Fitters lay a robot's cable harness through a window in the back of its turret, and in service that window must be shut against scale dust and die spray. Measured from the window's centre, it is 100 x 76 mm in a flat milled face, with M4 threads at (±57, ±45) and (0, ±45), and a 1 mm rubber gasket lies on the face. A cable gland's round seat, 26 mm across, is centred 82 mm to one side along the length and must stay free; 300 robots are built each year.

A flat plate does the job, so it is laser cut from DC01 sheet in one step, with no bends and no tool, and powder coated.

The threads lie 7 mm outside the window. Carrying the plate another 7 mm beyond them gives 128 x 104 mm and a sealing band 14 mm wide with the screws in its middle, so the gasket is pressed evenly on both sides of each screw. At the end toward the gland the edge stops at 64 mm, and the gland's seat begins at 69.

The longest gap between screws is 90 mm, on the short sides. There the plate must press the rubber without bowing. I take 3 mm, which is eight times as stiff as 1.5 mm sheet, and the added weight is slight.

The holes are 4.5 mm for M4, and the corners have a 7 mm radius.

CAD program (CadQuery, mm):

```python
"""Hatch cover."""

import cadquery as cq

CLEAR = {3: 3.4, 4: 4.5, 5: 5.5, 6: 6.6, 8: 9, 10: 11, 16: 18}


def corners(x, y):
    return [(a * x, b * y) for a, b in ((1, 1), (-1, 1), (-1, -1), (1, -1))]


HATCH = (128, 104)
HATCH_T = 3
HATCH_SCREWS = [*corners(57, 45), (0, 45), (0, -45)]

cover = (
    cq.Workplane("XY")
    .box(*HATCH, HATCH_T, centered=(True, True, False))
    .edges("|Z")
    .fillet(7)
    .faces(">Z")
    .workplane(origin=(0, 0, HATCH_T))
    .pushPoints(HATCH_SCREWS)
    .hole(CLEAR[4])
)

result = cover
```
